A hood keeps grinding spray over two of the three chucks on a turntable; the third, at the front, stays open for loading. This part closes the hood toward that chuck. Datum: turntable axis, z = 0 at its top face, y rearward.
- Turntable: radius 370. At rest, two of its dividers run from the centre to both sides, 30° forward of the x axis, with their tops at z 60.
- A bought clip-on wiper, for sheet of 1 to 2 mm, closes the last 5 mm above them.
- Hood top: underside at z 173.
- Hood sides: inner faces at x ±451, front edges at y −262, lower edges at z 10.
- Pan: inner faces at x ±453, floor at z −128. Water caught in front must reach the drain at the rear.
- It meets deionised water, silicon slurry and daily hosing, and carries no other load.
- 60 a year.

The dividers stop in the same two directions after every step, so the hood's front can follow them. One bend gives a V with 120° between its wings, and each wing stands over a divider.

Over the turntable the lower edge lies at z 65, which leaves the wiper its 5 mm. From radius 372, 2 mm clear of the turntable's rim, the sheet continues downward as an apron about 148 mm wide on each side. Without these, spray would pass beside the table. The aprons end 18 mm above the pan's floor, so water from the front runs under them to the drain.

Band and aprons are one blank of 2 mm 304, lasered and folded. That saves two seams where slurry would collect, and 60 a year don't pay for a press tool. Two millimetres is the most the wiper grips, and it welds easily to the hood's top. The ends meet the hood's sides at x ±451.

The model, in build123d:

```python
"""Hood front. Here z = 0 is the ground under the machine, 830 below the turntable's top face; x and y start at the turntable's axis."""

import math
from build123d import *

X, Y, Z = Vector(1, 0, 0), Vector(0, 1, 0), Vector(0, 0, 1)
CUT = Mode.SUBTRACT


def span(size, middle=0):
    return middle - size / 2, middle + size / 2


def polar(radius, angle):
    return radius * math.cos(math.radians(angle)), radius * math.sin(math.radians(angle))


PLINTH_Z = (70, 170)
PAD_T = 20
BED_Z = (PLINTH_Z[1] + PAD_T, 700)
TABLE_D = 740
WET_T = 2
PAN_W = 910
HOOD_TOP = 1005
HOOD_FRONT_Z = 895
HOOD_X = PAN_W / 2 - WET_T
HOOD_TIP_Y = -HOOD_X * math.tan(math.radians(30))
APRON_R, APRON_Z = TABLE_D / 2 + 2, BED_Z[1] + 20  # beside the turntable the hood's front goes down into the pan
SKETCH_PLANE = {"x": Plane.YZ, "y": Plane.XZ, "z": Plane.XY}  # sketch coordinates: (y, z), (x, z), (x, y)
ALONG = {"x": X, "y": Y, "z": Z}


def pad(face, axis, ends, mode=Mode.ADD):
    """Extrudes a sketch between two coordinates on an axis."""
    extrude(Pos(ALONG[axis] * min(ends)) * (SKETCH_PLANE[axis] * face), abs(ends[1] - ends[0]), dir=ALONG[axis], mode=mode)


def outline(points, r=0):
    with BuildSketch(mode=Mode.PRIVATE) as sketch:
        Polygon(*points, align=None)
        if r:
            fillet(sketch.vertices(), r)
    return sketch.sketch


def prism(points, axis, ends, mode=Mode.ADD, r=0):
    pad(outline(points, r), axis, ends, mode)


def folded(corners, t, axis, ends, radii=None):
    """A bent sheet section. The corners lie on one face, the metal to their left; bends have an inside radius of t unless radii names them."""
    points = [Vector(*c) for c in corners]
    ways = [(b - a).normalized() for a, b in zip(points, points[1:])]
    edges, tips = [], []
    for offset in (0, t):
        start = last = points[0] + Z.cross(ways[0]) * offset
        for k, (a, b) in enumerate(zip(ways, ways[1:]), 1):
            turn = math.atan2(a.cross(b).Z, a.dot(b))
            hand, inside = math.copysign(1, turn), (radii or {}).get(k, t)
            radius = inside + t * (hand > 0)
            centre = points[k] - a * radius * math.tan(abs(turn) / 2) + Z.cross(a) * hand * radius
            arc = [centre - Z.cross(w) * (hand * radius - offset) for w in (a, (a + b).normalized(), b)]
            edges += [Edge.make_line(last, arc[0]), Edge.make_three_point_arc(*arc)]
            last = arc[2]
        tips.append((start, points[-1] + Z.cross(ways[-1]) * offset))
        edges.append(Edge.make_line(last, tips[-1][1]))
    pad(Face(Wire(edges + [Edge.make_line(a, b) for a, b in zip(*tips)])), axis, ends)


def hood_vee(reach, offsets):
    """A band along both wings of the hood's front, between two offsets from its outer face."""
    along, inward = Vector(polar(1, -30)), Vector(polar(1, 60))
    (ax, ay), (bx, by) = [tuple(along * reach + inward * off)[:2] for off in offsets]
    return [(-ax, ay), (0, offsets[0] / inward.Y), (ax, ay), (bx, by), (0, offsets[1] / inward.Y), (-bx, by)]


x = HOOD_X - WET_T * 1.5
y = x * HOOD_TIP_Y / HOOD_X
with BuildPart() as front:
    folded([(-x, y), (0, 0), (x, y)], WET_T, "z", (APRON_Z, HOOD_TOP - WET_T))
    prism(hood_vee(APRON_R, span(20)), "z", (APRON_Z, HOOD_FRONT_Z), CUT)

result = front.part
```
